Two KF16 flanges on a pump's backing line need a ring between them that centres them and supports their O-ring from inside. Each flange has a recess 17.2 mm across and 2.5 mm deep in its face. The O-ring is FKM, 18 mm inside with a 5 mm cord, and should be squeezed by 20 to 28 %. A clamp draws the flanges together with no stop of its own, so something must limit the squeeze. The pipe has a 10 mm bore on one side and 15 mm on the other, and the ring should not narrow it. It sees vacuum, air, helium and traces of oil vapour. The pump is built 1,500 times a year, with one such joint.

The squeeze fixes the middle of the ring. A web 3.9 mm high lets the flange faces close on it and leaves the 5 mm cord squeezed by 1.1 mm, or 22 %. The clamp can then be tightened hard without crushing the seal.

On each side a lip 17 mm across enters the recess with 0.1 mm a side. It is 2 mm long in a 2.5 mm recess, so it cannot bottom before the web does. The bore is 15 mm, equal to the larger pipe, and leaves the lips 1 mm thick.

The web's rim is slightly hollow, 18 mm at the middle and 19 mm at its edges, which keeps the O-ring in place while the joint is put together.

Bare 6061 turned from bar suits the vacuum and needs no plating.

CAD program (build123d, mm):

```python
"""Foreline ring."""

from build123d import *

KF_WEB = 3.9
KF_LIP = 2
KF16_RECESS = 17.2
KF16_ORING = 18
SLIP = 0.1
HOSE_BORE = 15


def section(outside, inside=()):
    """Half section from two (radius, height) contours that both run upward."""
    with BuildSketch(Plane.XZ) as half:
        Polygon(*outside, *reversed(inside), align=None)
    return half.sketch


RING_H = KF_WEB / 2 + KF_LIP
INNER_RING_OUT = [(KF16_ORING / 2, 0), (KF16_ORING / 2 + 0.5, KF_WEB / 2), (KF16_RECESS / 2 - SLIP, KF_WEB / 2),
                  (KF16_RECESS / 2 - SLIP, RING_H)]

with BuildPart() as ring:  # KF16 ring
    revolve(section(INNER_RING_OUT, [(HOSE_BORE / 2, 0), (HOSE_BORE / 2, RING_H)]), Axis.Z)
    mirror(about=Plane.XY)

result = ring.part
```
